Pushed into each end of a stepper motor's stator, this part keeps the windings off the steel and guides the wires between coils; 40,000 are needed a year. Taking the stack's end face as z = 0, the slots lie between octagons of 28 and 37 mm across flats, divided by eight poles 3.2 mm wide at 45° with 1.3 mm slot mouths midway, and the stack is 16 mm deep with an identical insulator coming from the far end. Each coil of 0.224 mm wire is laid by a needle through the mouths and builds up 2.8 mm over its support; a 1 mm board rests at z = 4.0, located by 1.3 mm notches on a 19.35 mm radius, 22.5° either side of one pole, the housing leaves 5.6 mm above the stack, and the winding can reach 115 °C.

Glass-filled PA6 stays stiff at winding temperature and fills thin walls, so I mould this in PA6-GF30, parted at the stack's face.

The liners reach 7.7 mm into the slots. Two of them leave 0.6 mm between their ends, so they never meet before both flanges are seated. Walls are about 0.88 mm with 0.08 mm of play to the steel, and 0.5° of draft lets them leave the mould and enter the slots.

Over each pole lies a 0.8 mm saddle with 0.5 mm edge radii, so the wire doesn't bend over a sharp corner. The coil then tops out at 3.6 mm, and the 4.0 mm flanges keep the board off it.

Eight pins, 1.0 mm across and 1.1 mm high, stand on the outer flange's corners, out of the needle's way. The wires between coils run round them, and two enter the board's notches. The slots' corners are filled only enough to carry them. The inner faces of these fillings have the walls' 0.5° too, since without draft over their 11.7 mm height they would drag on the core. It brings their lower ends 0.1 mm nearer the axis, still clear of the coils.

The model, in CadQuery:

```python
"""Slot insulator."""

import math
import cadquery as cq

POLES = 8
POLE_W = 3.2
YOKE_AF = 37.0
SHOE_AF = 28.0
SLOT_MOUTH = 1.3
LINER_PLAY = 0.08
LINER_WALL = 0.88
LINER_DEPTH = 7.7
LINER_DRAFT = 0.5
SADDLE_H = 0.8
SADDLE_R = 0.5
FLANGE_H = 4.0
PIN_D, PIN_H, PIN_CIRCLE_R = 1.0, 1.1, 19.35  # on the outer flange's corners, out of the winding needle's way
POLE_ANGLE = 360 / POLES


def slope(degrees):
    return math.tan(math.radians(degrees))


def octagon_prism(across_flats, z_from, z_to, way):
    """One flat behind each pole. Drafted from its size at z_from: way -1 narrows toward z_to, +1 widens."""
    end = across_flats + way * 2 * abs(z_to - z_from) * slope(LINER_DRAFT)
    return (
        cq.Workplane("XY", origin=(0, 0, z_from))
        .polygon(POLES, across_flats, circumscribed=True)
        .workplane(offset=z_to - z_from)
        .polygon(POLES, end, circumscribed=True)
        .loft(ruled=True)
    )


def radial_bar(r_from, r_to, z_from, w_from, z_to, w_to, top_r=0.0):
    """A bar along +x with drafted sides."""
    bar = (
        cq.Workplane("YZ", origin=(r_from, 0, 0))
        .polyline([(-w_from / 2, z_from), (w_from / 2, z_from), (w_to / 2, z_to), (-w_to / 2, z_to)])
        .close()
        .extrude(r_to - r_from)
    )
    if top_r:
        bar = bar.edges("|X").edges(">Z").fillet(top_r)
    return bar


def all_round(bar, start=0.0):
    """The bar once per pole, the first one turned by start."""
    shape = bar.val()
    return cq.Workplane("XY").polarArray(0, start, 360, POLES).eachpoint(lambda loc: shape.moved(loc))


def winding_room():
    """What the insulator leaves free for the wire: the channel for the end turns and the eight slot windows."""
    lean = 2 * slope(LINER_DRAFT)
    wall = 2 * (LINER_PLAY + LINER_WALL)
    height = FLANGE_H + LINER_DEPTH
    room = octagon_prism(YOKE_AF - wall + FLANGE_H * lean, FLANGE_H, -LINER_DEPTH, -1).cut(
        octagon_prism(SHOE_AF + wall - FLANGE_H * lean, FLANGE_H, -LINER_DEPTH, 1)
    )
    saddle = radial_bar(
        SHOE_AF / 2, YOKE_AF / 2,
        -LINER_DEPTH, POLE_W + wall + LINER_DEPTH * lean,
        SADDLE_H, POLE_W + wall - SADDLE_H * lean,
        SADDLE_R,
    )
    room = room.cut(all_round(saddle))
    # The slots' outer corners are filled just enough to carry the pins; the fillings lean inward toward the bottom, as draft for the core
    foot = PIN_CIRCLE_R - PIN_D / 2 - LINER_PLAY
    filling = (
        radial_bar(0, PIN_D, -height - 1, 3 * PIN_D, 1, 3 * PIN_D)
        .rotate((0, 0, 0), (0, 1, 0), LINER_DRAFT)
        .translate((foot, 0, FLANGE_H))
    )
    room = room.cut(all_round(filling, POLE_ANGLE / 2))
    # Mouths for the winding needle
    mouth = radial_bar(SHOE_AF / 2, SHOE_AF / 2 + 2.6, -LINER_DEPTH, SLOT_MOUTH, FLANGE_H, SLOT_MOUTH + height * lean)
    return room.union(all_round(mouth, POLE_ANGLE / 2))


# z = 0 lies on the end of the stack; the liners reach down into the slots
lean = 2 * slope(LINER_DRAFT)
flange, liner = (
    octagon_prism(YOKE_AF - 2 * LINER_PLAY, 0, z, -1).cut(octagon_prism(SHOE_AF + 2 * LINER_PLAY, 0, z, 1))
    for z in (FLANGE_H, -LINER_DEPTH)
)
pole = POLE_W + 2 * LINER_PLAY
pole_bar = radial_bar(SHOE_AF / 2 - 1, YOKE_AF / 2 + 1, -LINER_DEPTH, pole + LINER_DEPTH * lean, 0, pole)
insulator = flange.union(liner).cut(all_round(pole_bar)).cut(winding_room())

# Pins: the wires between the coils run round them, and two locate the board
pins = (
    cq.Workplane("XY", origin=(0, 0, FLANGE_H))
    .polarArray(PIN_CIRCLE_R, POLE_ANGLE / 2, 360, POLES)
    .circle(PIN_D / 2)
    .extrude(PIN_H)
)
insulator = insulator.union(pins)

result = insulator
```
